- Closes the rear of a robot's base and carries all its connections. Datum: table face and the base's centre line; (across, up) in mm.
- Base: flat face about 107 wide at 172 high, ending near 178. Its window is 92 wide, from 18 to 160 high. M4 threads at (±40, 11.5), (±40, 166) and, for the installer's earth, (0, 11.5).
- Conduit fitting: Pg 21 thread, 28.3 mm, on the centre line at 132 high; flange 36.
- Controller connector: flange 43 × 93, opening 35 × 60, four M4 on 32 × 83.
- 15-pin D-sub, fixed from behind: two posts 33.3 apart.
- Air unions: two with 11 mm thread, two with 9 mm.
- A backup cell, 14.5 × 50 mm, must come out from outside, through its own door.
- Load: plugging forces and the conduit's pull.
- Yearly need: 1,500.

Nineteen openings of different shapes in a flat sheet are laser work. Galvanised steel, 2 mm thick, needs no paint and gives the earth screw a metal face.

The panel is 104 × 166 mm. It laps the window by 6 mm at the sides and 12 mm at top and bottom, where the base's threads are.

The conduit fitting keeps its place at the top centre. The connector is the largest item and fills the left side below it, centred 65 mm up. The cell's opening, 21 × 54 mm, lies beside it, with holes for two clinch nuts 31 mm apart, so the door can be screwed on without reaching inside. The D-sub and the two small air unions flank the conduit; the two large unions sit low on the right.

Clearance holes are 0.3 mm over the threads of conduit fitting and unions.

The model, in CadQuery:

```python
"""Rear panel."""

import cadquery as cq

CLEARANCE = {3: 3.4, 4: 4.5, 5: 5.5, 8: 9}
CLINCH_HOLE = 4.2
SHEET = 2
PANEL_W, PANEL_Z0, PANEL_Z1 = 104, 6, 172
PANEL_SCREWS = [(y, z) for y in (-40, 40) for z in (11.5, 166)]
CONNECTOR_AT = (-25, 65)
CONNECTOR_CUTOUT = (35, 60)
CONNECTOR_PITCH = (32, 83)
BASE_GLAND_AT, BASE_DSUB_AT, EARTH_AT = (0, 132), (-35, 138), (0, 11.5)
BASE_AIR = {6: [(14, 30), (34, 30)], 4: [(33, 128), (33, 146)]}
DOOR_AT = (26, 75)
DOOR_OPENING = (21, 54)
DOOR_PITCH = 31
AIR_THREAD = {4: 9, 6: 11}
DSUB_PITCH = 33.3
DSUB_HOLE = 3.2
DSUB_CUTOUT = (11.6, 28.8)
GLAND_THREAD = 28.3


def corners(pitch, at=(0, 0)):
    return [(at[0] + u * pitch[0] / 2, at[1] + v * pitch[1] / 2) for u in (-1, 1) for v in (-1, 1)]


def pair(dx, dy, at=(0, 0)):
    return [(at[0] + side * dx / 2, at[1] + side * dy / 2) for side in (-1, 1)]


def bore(d, at):
    return cq.Workplane("XY").pushPoints(at).circle(d / 2).extrude(SHEET)


def block(size, r, at):
    return cq.Workplane("XY").center(*at).rect(*size).extrude(SHEET).edges("|Z").fillet(r)


def panel_openings(panel, dsub, air):
    slot = (
        cq.Workplane("XY")
        .center(*dsub)
        .slot2D(DSUB_PITCH + DSUB_HOLE, DSUB_HOLE, 90)
        .extrude(SHEET)
    )
    panel = panel.cut(block(DSUB_CUTOUT, 1, dsub)).cut(slot)
    for tube, places in air.items():
        panel = panel.cut(bore(AIR_THREAD[tube] + 0.3, places))
    return panel


panel = block((PANEL_W, PANEL_Z1 - PANEL_Z0), 4, (0, (PANEL_Z0 + PANEL_Z1) / 2))
panel = panel.cut(bore(GLAND_THREAD + 0.3, [BASE_GLAND_AT]))
panel = panel_openings(panel, BASE_DSUB_AT, BASE_AIR)
panel = (
    panel.cut(block(CONNECTOR_CUTOUT, 2, CONNECTOR_AT))
    .cut(block(DOOR_OPENING, 2, DOOR_AT))
    .cut(bore(CLEARANCE[4], PANEL_SCREWS + [EARTH_AT] + corners(CONNECTOR_PITCH, CONNECTOR_AT)))
    .cut(bore(CLINCH_HOLE, pair(DOOR_PITCH, 0, DOOR_AT)))
)

result = panel
```
